- Rear disc of a backward-curved fan wheel: it carries nine blades and joins them to an external-rotor motor.
- Datum: the motor's axis and the top of the rotor's flange.
- The rotor is 102 mm in diameter and stands up through the disc. Its flange, 140 mm across, has four M4 threads on a 122 mm circle.
- Nine blades at 40° pitch stand on the disc, each on two feet. Each blade is joined at radius 137.8 mm and, 22.6° further round, at radius 175.9 mm. The blades end at radius 188.7 mm.
- Screw heads beside the wheel start at radius 195.4 mm, and a driver must reach them from above.
- Speed 1,150 rpm. Each blade pulls outwards with about 50 N, half of it on this disc. Torque: 175 W / 120 rad/s = 1.5 Nm.
- Runs continuously in air at 5 to 40 °C; vibration leads to complaints.
- 1,500 wheels a year.

A flat disc is all the blades and the rotor's flange need, so it is laser-cut from 1.5 mm aluminium 5052-H32 with no forming.

The diameter is 380 mm. That covers the blades' tips by 1.3 mm and leaves 5.4 mm to the screw heads beside the wheel, so a driver can pass.

The disc centres on the rotor itself: its bore is 102.3 mm, 0.15 mm of play a side. The four screws only clamp, through 4.5 mm holes. If the screws had to centre it, their clearance would add to the unbalance. What remains is taken out by balancing wheel and rotor together.

Eighteen 3.3 mm holes, two for each blade, fix the blades' places and angles, so the wheel needs no riveting jig for them. All are cut in one setting with the bore and so run true to it.

Strength is no issue. The rim runs at 23 m/s, which stresses the disc by the order of 2,680 x 23² = 1.4 MPa.

The part in build123d (millimetres):

```python
"""Back disc."""

from build123d import *

SPUN = 1.5  # thickness of the disc
RIVET_HOLE = 3.3
M4_HOLE = 4.5
TAB_HOLE = 8
WHEEL_R = 190
BLADE = (140, 0), 66, [22, (160, 19), 22]
BLADES = 9
MOTOR_D = 102
FLANGE_PCD = 122
LOW = Align.CENTER, Align.CENTER, Align.MIN


def curve(start, heading, steps):
    """The lines and arcs of a curved strip."""
    edges = [PolarLine(start, steps[0], heading)]
    for (radius, angle), length in zip(steps[1::2], steps[2::2]):
        arc = JernArc(edges[-1] @ 1, edges[-1] % 1, radius, angle)
        edges += [arc, Line(arc @ 1, arc @ 1 + (arc % 1) * length)]
    return edges


def tab_holes(lines):
    return [Pos(line @ 0.5 + (line % 0).rotate(Axis.Z, 90) * TAB_HOLE) for line in lines]


def circle(radius, count, z=0, start=0):
    return [Pos(Z=z) * p for p in PolarLocations(radius, count, start)]


def each(outer, inner):
    return [a * b for a in outer for b in inner]


BLADE_CURVE = curve(*BLADE)
BLADE_TABS = BLADE_CURVE[::2]
BLADE_HOLES = each(circle(0, BLADES), tab_holes(BLADE_TABS))

with BuildPart() as disc:
    Cylinder(WHEEL_R, SPUN, align=LOW)
    Hole(MOTOR_D / 2 + 0.15)  # centres on the rotor
    with PolarLocations(FLANGE_PCD / 2, 4):
        Hole(M4_HOLE / 2)
    with Locations(BLADE_HOLES):
        Hole(RIVET_HOLE / 2)

result = disc.part
```
